A fixed wheel axle lies in two upright cheeks, in slots that open downward. Please design the piece that closes one slot, so that the axle neither drops out nor turns.

Take the middle of the cheek's bottom edge as datum. The cheek is 20 mm thick, with M10 threads going up at 40 mm to either side. The axle is 40 mm in diameter. It has a flat about 26 mm wide that lies level with the cheek's bottom edge.

In service the wheel load pushes the axle up, away from this piece. When the vehicle is jacked up, the wheel set hangs on two of them, with less than 100 N on each. The wheel's side face is 25 mm from the cheek's mid-plane, and the floor is 110 mm below. Between wheel and cheek a spacer ring 48 mm in diameter sits on the axle. It doesn't turn, can touch the cheek, and reaches 9 mm below the cheek's bottom edge. The hall is dry, but the floor throws up dirt. 80 a year.

The job is to bridge an open slot under a light load. A flat bar across it is enough, and its face against the axle's flat also stops the axle from turning.

It is laser-cut from 10 mm S235. The bar is 20 mm wide, like the cheek, because a wider one would run into the spacer ring. At each end it widens to a 32 mm disc, which leaves 10.5 mm of steel round the 11 mm screw hole. The discs reach 16 mm from the cheek's mid-plane and so stay 9 mm clear of the wheel. They begin 24 mm from the middle of the bar, where the spacer ring reaches only 19 mm to either side.

With 100 N in the middle of the 80 mm span, the bar sees 2 N m, or about 6 MPa. The piece is symmetrical and can't be fitted the wrong way round. It is tumbled and zinc-plated against the dirt.

CAD program (build123d, mm):

```python
"""Axle keeper."""

from functools import cache
from build123d import *

SIDES = (-1, 1)
FREE = {3: 3.4, 4: 4.5, 5: 5.5, 6: 6.6, 8: 9, 10: 11, 12: 13.5}  # ISO 273 clearance holes
CHEEK_T = 20
KEEPER_T = 10
KEEPER_W = 32
KEEPER_HOLES = 40


def holes(points, d):
    """Round holes in the open sketch."""
    with Locations(*points):
        Circle(d / 2, mode=Mode.SUBTRACT)


@cache
def make_axle_keeper():
    with BuildPart() as keeper:
        with BuildSketch():
            Rectangle(2 * KEEPER_HOLES, CHEEK_T)
            with Locations(*((s * KEEPER_HOLES, 0) for s in SIDES)):
                Circle(KEEPER_W / 2)
            holes([(s * KEEPER_HOLES, 0) for s in SIDES], FREE[10])
        extrude(amount=-KEEPER_T)
    return keeper.part


result = make_axle_keeper()
```
